- Job: floor of a drone's rear bay; it ties two arm corners together from below.
- Datum: aircraft centre, x sideways (both sides alike), y rearward, mm.
- Corner block above, outline corners (201, 153), (252, 204), (185, 272). Side beam x 176–201, cross beam y 120–145.
- M4 screws: (199, 158.5), (245.5, 204.5), (180.5, 266), (188.5, 140), (188.5, 108), (148, 132.5), (128, 132.5), (92, 132.5), (134, 190). M5 bolt: (214.3, 214.3). A landing leg's bracket hangs below on the first, fourth, sixth and ninth screws.
- 6 mm spring pins: into the block at (180.5, 159.5), (222, 183); into the beams at (188.5, 124), (138, 132.5).
- A 244 x 120 mm battery passes through, centred at y 207, and must be steadied.
- On top: battery socket, M4 from below at (25, 286); M3 fixings at (48, 316), (48, 374), (171, 304), (171, 388). Cover flange reaches (176, 418). Below: a hose fitting, M3 at (0, 310).
- Load: 4.6 kN outward along each arm, from the block's pins to the beams'.
- Fertiliser and spray. 400 a year.

Everything mates on two flat faces and the main load lies in their plane, so a flat sheet does the job without bends. I take 3 mm 5052-H32, which resists corrosion well, laser cut and anodised.

The block's two pins bring in 4.6 kN, so each bears 2,300 / (6 x 3) = 128 MPa on the sheet. That is below yield. The pins' holes set the frame square, so they are drilled in a jig after cutting, as are the M3 threads. Three millimetres gives an M3 thread six turns, which saves separate nuts under the board and cover. The screws get 4.5 mm clearance holes, since they only clamp.

The battery well is 245.2 x 121.2 mm, 0.6 mm clear all round: close enough to steady the pack, loose enough to drop it in by hand. The outline follows the corner blocks, then narrows to 356 mm behind them, just past the cover's flange. Edges are broken because hands and leads pass them.

CAD program (build123d, mm):

```python
"""Rear floor."""

from math import sqrt
from typing import NamedTuple
from build123d import *

BEAM_W = 25
BEAM_IN, BEAM_END = 176, 153
BEAM_OUT, BEAM_X = BEAM_IN + BEAM_W, BEAM_IN + BEAM_W / 2
CROSS_Y = 132.5
FLOOR_T = 3
FACE_S = 323  # the corner block's outer face, along the arm
FACE_SUM = FACE_S * sqrt(2)
BLOCK_IN = 174
BLOCK_TIP = 272
BLOCK_NOSE = ((FACE_SUM + BEAM_OUT - BEAM_END) / 2, (FACE_SUM - BEAM_OUT + BEAM_END) / 2)
BLOCK_PLAN = [(BLOCK_IN, BEAM_END), (BEAM_OUT, BEAM_END), BLOCK_NOSE, (FACE_SUM - BLOCK_TIP, BLOCK_TIP), (BLOCK_IN, BLOCK_TIP)]
ROOT_BOLT_S = 303
ROOT_BOLT = (ROOT_BOLT_S / sqrt(2),) * 2
PORTS = [(199, 158.5), (245.5, 204.5), (180.5, 266)]
BEAM_SCREWS = [(BEAM_X, 140), (BEAM_X, 108)]
CROSS_SCREWS = [(148, CROSS_Y), (128, CROSS_Y)]
CORNER_SCREWS = [PORTS[0], BEAM_SCREWS[0], *CROSS_SCREWS, PORTS[1], PORTS[2], BEAM_SCREWS[1]]  # the first three also hold a leg socket
PIN_PORTS, BEAM_PIN, CROSS_PIN, FRAME_PIN = [(180.5, 159.5), (222, 183)], (BEAM_X, 124), (138, CROSS_Y), (6, 10)  # spring pins square the frame and bear the arms' moments in shear
CORNER_PINS = [*PIN_PORTS, BEAM_PIN, CROSS_PIN]
PLATE_END = 100
REAR_FLOOR_Y = 420
REAR_FLOOR_X = 178
WELL_PLAY = 0.6  # gap all round the battery, which this floor steadies
SOCKET_NUT = (134, 190)
SILL_SCREW_X = 92
REAR_SCREWS = [(x, y) for x in (-171, 171) for y in (304, 388)]
PACK_X = 122
PACK_Y = (147, 267)
DOCK_Y = (272, 300)
DOCK_SCREW_X = 25
BOARD_HOLE = (48, 29)
BOARD_Y = (-205, 345)
TEE_Y = 310
Z = Vector(0, 0, 1)
BOTH = (1, -1)
PITCH = {3: 0.5, 4: 0.7, 5: 0.8, 6: 1, 8: 1.25, 12: 1, 16: 1.5}
CLEAR = {3: 3.4, 4: 4.5, 5: 5.5, 6: 6.6, 8: 8.2}


class Bore(NamedTuple):
    """A drilled hole; tap is its thread's size, sink the diameter of its countersink."""
    at: Vector
    along: Vector
    d: float
    depth: float
    tap: float = 0
    tap_depth: float = 0
    sink: float = 0


def tapped(at, along, size, length):
    return Bore(Vector(at), Vector(along), round(size - PITCH[size], 2), length + 3 * PITCH[size], size, length)


def clear(at, along, size, depth):
    return Bore(Vector(at), Vector(along), CLEAR[size], depth)


def pinned(at, along, depth):
    """The hole of one of the frame's spring pins."""
    return Bore(Vector(at), Vector(along), FRAME_PIN[0], depth)


def rod(at, along, d, length):
    return Solid.make_cylinder(d / 2, length, Plane(origin=Vector(at), z_dir=Vector(along)))


def cut(*tools):
    add(list(tools), mode=Mode.SUBTRACT)


def drill(holes):
    cut(*[rod(h.at - h.along * 0.3, h.along, h.d, h.depth + 0.3) for h in holes])
    if any(h.tap for h in holes):
        cut(*[rod(h.at - h.along * 0.3, h.along, h.tap, h.tap_depth + 0.3) for h in holes if h.tap])
    if any(h.sink for h in holes):
        cut(*[Solid.make_cone(h.sink / 2 + 0.3, 0, h.sink / 2 + 0.3, Plane(origin=h.at - h.along * 0.3, z_dir=h.along)) for h in holes if h.sink])


def outline(points, radius=0, plane=Plane.XY):
    """A polygon on a plane; radius rounds all corners, or each by its own value."""
    area = sum(a[0] * b[1] - a[1] * b[0] for a, b in zip(points, [*points[1:], points[0]]))
    face = Face(Wire.make_polygon([Vector(*p) for p in (points if area > 0 else points[::-1])]))
    for point, r in zip(points, radius if isinstance(radius, (list, tuple)) else [radius] * len(points)):
        if r:
            face = face.fillet_2d(r, [min(face.vertices(), key=lambda v: (Vector(v) - Vector(*point)).length)])
    return plane * face


def mirrored(half):
    """An outline from its half at +x."""
    return [*half, *[(-x, y) for x, y in reversed(half)]]


CROSS_IN = CROSS_Y - BEAM_W / 2
PLATE_EDGE = [(BEAM_IN, CROSS_IN), (BEAM_IN, PLATE_END), (BEAM_OUT, PLATE_END), *BLOCK_PLAN[1:]]


def floor_cutouts(end):
    return [*[clear((s * x, end * y, 0), Z, 4, FLOOR_T) for x, y in (*CORNER_SCREWS, SOCKET_NUT, (SILL_SCREW_X, CROSS_Y)) for s in BOTH],
            *[clear((s * ROOT_BOLT[0], end * ROOT_BOLT[1], 0), Z, 5, FLOOR_T) for s in BOTH]]


def floor_pins(end):
    return [pinned((s * x, end * y, 0), Z, FLOOR_T + 3) for x, y in CORNER_PINS for s in BOTH]


def board_posts(y):
    return [(s * BOARD_HOLE[0], y + t * BOARD_HOLE[1]) for s in BOTH for t in BOTH]


def rear_floor_holes():
    return [*[tapped((x, y, 0), Z, 3, FLOOR_T + 2) for x, y in (*board_posts(BOARD_Y[1]), *REAR_SCREWS, (0, TEE_Y))], *floor_pins(1)]


with BuildPart() as floor:
    extrude(outline(mirrored([*PLATE_EDGE[:-1], (REAR_FLOOR_X, BLOCK_TIP + 7), (REAR_FLOOR_X, REAR_FLOOR_Y)]), 2), FLOOR_T)
    extrude(outline(mirrored([(PACK_X + WELL_PLAY, PACK_Y[0] - WELL_PLAY), (PACK_X + WELL_PLAY, PACK_Y[1] + WELL_PLAY)]), 2), FLOOR_T, mode=Mode.SUBTRACT)
    drill([*floor_cutouts(1), *[clear((s * DOCK_SCREW_X, sum(DOCK_Y) / 2, 0), Z, 4, FLOOR_T) for s in BOTH]])
    drill(rear_floor_holes())

result = floor.part
```
